A live contact sits in the metal socket of a gas safety unit and must not touch the metal. This part carries it. Distances are from the socket's inner shoulder.

- Contact: 6.5 mm head on a 2.1 mm shank. The head's underside may lie 0.8 to 1.5 mm outside the shoulder.
- Socket: 8.0 mm bore outside the shoulder, 4.5 mm bore inside it.
- Two metal lips, reaching 0.35 mm in from the 8.0 mm bore, are pressed over this part's rim to hold it.
- An O-ring on the shank rests against its inner end, 1.5 mm inside the shoulder.
- A nut presses the contact inwards with 1,500 N, permanently.
- At least 0.3 mm between contact and socket; 30 mV at most.
- Up to 150 °C, with gas at the inner end.
- 100,000 a year.

The voltage is trivial; the lasting 1,500 N at 150 °C decides the material. PPS with 40% glass creeps little and is moulded straight round the contact's shank, so there is no loose fit between them.

The flange is 7.9 mm across and 1 mm thick. The ring squeezed directly between the contact's head and the shoulder runs from 4.5 to 6.5 mm, or 17.3 mm², and sees 87 MPa. That has to be proved hot. Outside the head a 0.7 mm rim stays free for the lips.

A 4.4 mm spigot goes 1.5 mm into the smaller bore. It centres the contact and gives the O-ring a flat end to rest on. Its wall is 1.15 mm, close to the flange's thickness, so the part cools evenly. Both diameters have 0.1 mm of play, and a 0.2 mm chamfer leads the spigot in.

The model, in FreeCAD:

```python
"""Insulator. Moulded round the contact's shank. Z points into the socket from the flange's outer face; the socket's shoulder is at Z = 1."""

import FreeCAD as App
import Part
from FreeCAD import Vector

SEAT_D = 8
SEAL_BORE_D = 4.5
EDGE = 0.2
INSULATOR_FLANGE, INSULATOR_SPIGOT = 1, 1.5
INSULATOR_PLAY = 0.1  # in the socket's bores, on the diameter
SHANK_D = 2.1

length = INSULATOR_FLANGE + INSULATOR_SPIGOT

flange = Part.makeCylinder((SEAT_D - INSULATOR_PLAY) / 2, INSULATOR_FLANGE)
spigot = Part.makeCylinder(
    (SEAL_BORE_D - INSULATOR_PLAY) / 2, INSULATOR_SPIGOT, Vector(0, 0, INSULATOR_FLANGE)
)
rim = [e for e in spigot.Edges if e.CenterOfMass.z > length - EDGE]
spigot = spigot.makeChamfer(EDGE, rim)

shank = Part.makeCylinder(SHANK_D / 2, length)
insulator = flange.fuse(spigot).removeSplitter().cut(shank)

result = insulator
Part.show(result)
```
